- This shaft turns a wafer robot's arm through a vacuum seal while a second shaft, 20 mm across, slides inside it. Distances run from its vacuum end.
- Bellows flange on that end: 60 mm across, O-ring 36 x 2, four M4 on a 52 mm circle.
- Room there: a 68 mm recess, its floor at 6.5 mm.
- Magnetic fluid seal: two toothed rings of 45.2 mm bore at 13–23 and 29–39 mm, with 0.1 mm of fluid all round. The field closes through the shaft.
- Bearings, 40 mm bore, at 55–70 and 86–101 mm; an M40 x 1.5 nut tightens them.
- Inside: a pressed bush, 26 x 20 mm, at the vacuum end; a ball spline nut, 30 x 50 mm, at the other, with a 4 x 4 x 25 key.
- A drive sleeve clamps on a 37 mm seat from 127 to 155 mm. Its set screw's 3.9 mm dog enters the key's slot at 137 mm, sets the sleeve's angle and keeps the key down.
- Torque: 45 N m if the arm is caught.
- Sixty a year.

The seal decides the material: 420 stainless is magnetic and hardens, so the 45 mm land carries the field and keeps its ground surface.

Diameters step down from the vacuum end, so the bearings slide on from the rear against the 45 mm shoulder. The 40 mm seat is ground 0.012 mm over size for a light press fit. A relief groove separates it from the thread. At the front, a 64 x 6 mm flange takes the bellows screws and fits the recess.

The bore is 24.5 mm, clear of the sliding shaft, and opens to 26 mm for the bush and 30 mm for the spline nut. It is bored while the bar is still thick and stiff, because the tail's wall ends up only 3.5 mm.

The key's slot goes right through that wall. At 45 N m the key bears on 1.5 x 21 mm at 15.75 mm radius: 2,860 N, or about 90 MPa.

CAD program (FreeCAD, mm):

```python
"""Hollow shaft, along y. Its vacuum end is at y = -9, so a distance from that end is y + 9."""

from math import cos, radians, sin
import FreeCAD as App
import Part
from FreeCAD import Vector

EDGE = 0.5  # lead-in on bores, spigots and shaft ends
SLIP = 0.04  # comes off the shaft of a sliding fit
BEARING_GRIP = 0.012  # k5
BEARING_BORE = 40
BEARING_W = 15
SPACER_L = 16
SEAL_D = 45
POLE_L = 10
MAGNET_L = 6
RETAINER_SPIGOT = 4
POLE_Y = (RETAINER_SPIGOT, RETAINER_SPIGOT + POLE_L + MAGNET_L)
SPACER_Y = (POLE_Y[1] + POLE_L, POLE_Y[1] + POLE_L + SPACER_L + BEARING_W)
BEARING_Y = tuple(y + SPACER_L for y in SPACER_Y)
LIP_Y = BEARING_Y[1] + BEARING_W
SHAFT_FLANGE_D, SHAFT_NOSE, SHAFT_FLANGE_T = 64, -9, 6
SHAFT_THREAD_END, SHAFT_PITCH = 103, 1.5  # M40 x 1.5 for a size 8 bearing nut
SHAFT_TAIL_D, SHAFT_END, SHAFT_BORE = 37, 146, 24.5
BUSH_D = 26
BUSH_L = 20
SPLINE_NUT_D = 30
SPLINE_NUT_L = 50
KEY_W, KEY_L, KEY_DEPTH = 4, 25, 2.5  # DIN 6885, in the spline nut and a slot through the hollow shaft
KEY_Y, KEY_FLOOR = SHAFT_END - SPLINE_NUT_L / 2, SPLINE_NUT_D / 2 - KEY_DEPTH
BELLOWS_CIRCLE = 52
Y = Vector(0, 1, 0)


def polar(r, angle):
    return r * cos(radians(angle)), r * sin(radians(angle))


def at_y(y, spots):
    return [Vector(x, y, z) for x, z in spots]


def circle_of(count, diameter, first=45):
    return [polar(diameter / 2, first + 360 * k / count) for k in range(count)]


def chamfered(profile):
    """The corners (radius, y) of a turned section that is given as (diameter, y) or (diameter, y, chamfer)."""
    spots, corners = [Vector(p[0] / 2, p[1], 0) for p in profile], []
    for k, (spot, row) in enumerate(zip(spots, profile)):
        beside = (spots[k - 1], spots[(k + 1) % len(spots)])
        corners += [spot + (other - spot).normalize() * row[2] for other in beside] if len(row) > 2 else [spot]
    return corners


def section(profile):
    corners = chamfered(profile)
    return Part.Face(Part.makePolygon(corners + corners[:1]))


def tapped(size, at, along, thread):
    return [Part.makeCylinder(size / 2, thread, spot, along) for spot in at]


SHAFT_RELIEF, BEARING_SEAT = (LIP_Y - 4, LIP_Y - 1), BEARING_BORE + BEARING_GRIP
HOLLOW_SHAFT = [(BUSH_D, SHAFT_NOSE, EDGE), (SHAFT_FLANGE_D, SHAFT_NOSE, EDGE), (SHAFT_FLANGE_D, SHAFT_NOSE + SHAFT_FLANGE_T, EDGE),
                (SEAL_D, SHAFT_NOSE + SHAFT_FLANGE_T, 1),
                (SEAL_D, BEARING_Y[0], EDGE), (BEARING_SEAT, BEARING_Y[0]), (BEARING_SEAT, SHAFT_RELIEF[0], 0.3), (SHAFT_TAIL_D + 0.6, SHAFT_RELIEF[0]),
                (SHAFT_TAIL_D + 0.6, SHAFT_RELIEF[1]),
                (BEARING_BORE, SHAFT_RELIEF[1]), (BEARING_BORE, SHAFT_THREAD_END - SHAFT_PITCH), (SHAFT_TAIL_D - SLIP, SHAFT_THREAD_END),
                (SHAFT_TAIL_D - SLIP, SHAFT_END, EDGE),
                (SPLINE_NUT_D, SHAFT_END, EDGE), (SPLINE_NUT_D, SHAFT_END - SPLINE_NUT_L), (SHAFT_BORE, SHAFT_END - SPLINE_NUT_L),
                (SHAFT_BORE, SHAFT_NOSE + BUSH_L), (BUSH_D, SHAFT_NOSE + BUSH_L)]
HOLLOW_SHAFT_HOLES = tapped(4, at_y(SHAFT_NOSE, circle_of(4, BELLOWS_CIRCLE)), Y, SHAFT_FLANGE_T)


def key_slot():
    """On the -x side, at the floor of the spline nut's keyway."""
    x, r = -KEY_FLOOR, KEY_W / 2
    y0, y1 = KEY_Y - KEY_L / 2, KEY_Y + KEY_L / 2
    a, b = Vector(x, y0 + r, r), Vector(x, y1 - r, r)
    c, d = Vector(x, y1 - r, -r), Vector(x, y0 + r, -r)
    return Part.Face(Part.Wire([
        Part.LineSegment(a, b).toShape(),
        Part.Arc(b, Vector(x, y1, 0), c).toShape(),
        Part.LineSegment(c, d).toShape(),
        Part.Arc(d, Vector(x, y0, 0), a).toShape(),
    ]))


piece = section(HOLLOW_SHAFT).revolve(Vector(0, 0, 0), Y, 360)
piece = piece.cut(key_slot().extrude(Vector(-SHAFT_TAIL_D, 0, 0)))
piece = piece.cut(HOLLOW_SHAFT_HOLES)

result = piece
Part.show(result)
```
